Please design the pump's impeller for a small underwater cleaner, 50,000 a year. It should lift about 73 litres a minute by 0.04 bar at 3600 rpm, taking no more than 0.034 N m. A jam can raise the torque to 0.11 N m.

It turns clockwise seen from above and pushes water upward in a round duct of 47.4 mm bore, which may shift sideways by some tenths of a millimetre.

The shaft stands upright. Take the top of its 9 mm support washer as zero. Above it the shaft is 3 mm thick, with a flat 1.1 mm from the axis, and ends at 17.5. An M3 thread starts at 11, for a lock nut 4 mm high. The duct begins at 1.5.

Sand and bits of leaf get through now and then.

The flow is large and the lift small, which calls for an axial propeller. It is 45 mm across, so 1.2 mm remains to the duct.

Through the ring between hub and tip, 73 l/min means 0.8 m/s. A pitch of 27 mm at 60 turns a second would give 1.6 m/s, so half is left for slip. Four blades span 45° each. They don't overlap seen from above, so a two-part mould releases them without slides. Measured upright, they are about 3 mm thick at the root and 1.3 mm at the tip, thinned toward both edges. Square to the blade, which is steep at the hub, that leaves about 2.2 mm at the root and still 1.3 mm at the tip.

Glass-filled PP is stiff, cheap and unharmed by chlorine. The hub is 10 mm across and 12 mm long, and is clamped between washer and nut. If the flat alone took a jam, 0.11 N m at 0.68 mm is 162 N on 12 mm², or about 13 MPa on average, which the material bears.

CAD program (FreeCAD, mm):

```python
"""Impeller, upright as in use. The brief's zero, the top of the support washer, lies at z = 87.5."""

import math
import FreeCAD as App
import Part
from FreeCAD import Vector

BOSS_DRAFT = 0.6
TIP_D = 3
SHAFT_FLAT = 1.1
IMPELLER_D, HUB_D, HUB_Z, HUB_TOP = 45, 10, 87.5, 99.5
BLADES, BLADE_SPAN, BLADE_RISE, BLADE_T, BLADE_Z = 4, 45, 3.4, (3, 1.3), 92  # a pitch of 27; thickness at root and tip, measured along z


def tan(degrees):
    return math.tan(math.radians(degrees))


def post(d, z0, z1, lean):
    """A round boss, d across at z0 and narrowing toward z1."""
    high = abs(z1 - z0)
    return Part.makeCone(d / 2, d / 2 - high * tan(lean), high, Vector(0, 0, z0), Vector(0, 0, z1 - z0))


def flatted(d, flat, z0, z1):
    """A round bar with a flat on its +x side."""
    bar = Part.makeCylinder(d / 2, z1 - z0, Vector(0, 0, z0))
    return bar.cut(Part.makeBox(d, 2 * d, z1 - z0 + 2, Vector(flat, -d, z0 - 1)))


def blade_section(share, inner, outer, below, above):
    """An upright section of a blade, that share of the way from its leading to its trailing edge; below and above hold for root and tip."""
    z = BLADE_Z + BLADE_RISE * share
    corners = [Vector(inner, 0, z - below[0]), Vector(outer, 0, z - below[1]), Vector(outer, 0, z + above[1]), Vector(inner, 0, z + above[0])]
    return Part.makePolygon(corners + corners[:1]).rotated(Vector(0, 0, 0), Vector(0, 0, 1), BLADE_SPAN * share)


halves = [[t / 2 * (0.65 + 0.35 * math.sin(math.pi * k / 6)) for t in BLADE_T] for k in range(7)]  # thinned toward both edges
sections = [blade_section(k / 6, HUB_D / 2 - 1, IMPELLER_D / 2, half, half) for k, half in enumerate(halves)]
blade = Part.makeLoft(sections, True, False, False, 8)

hub = post(HUB_D, BLADE_Z, HUB_Z, BOSS_DRAFT).fuse(post(HUB_D, BLADE_Z, HUB_TOP, BOSS_DRAFT)).removeSplitter()
blades = [blade.rotated(Vector(0, 0, 0), Vector(0, 0, 1), 360 / BLADES * k) for k in range(BLADES)]
impeller = hub.multiFuse(blades).removeSplitter()
impeller = impeller.cut(flatted(TIP_D + 0.06, SHAFT_FLAT + 0.03, HUB_Z, HUB_TOP))

result = impeller
Part.show(result)
```
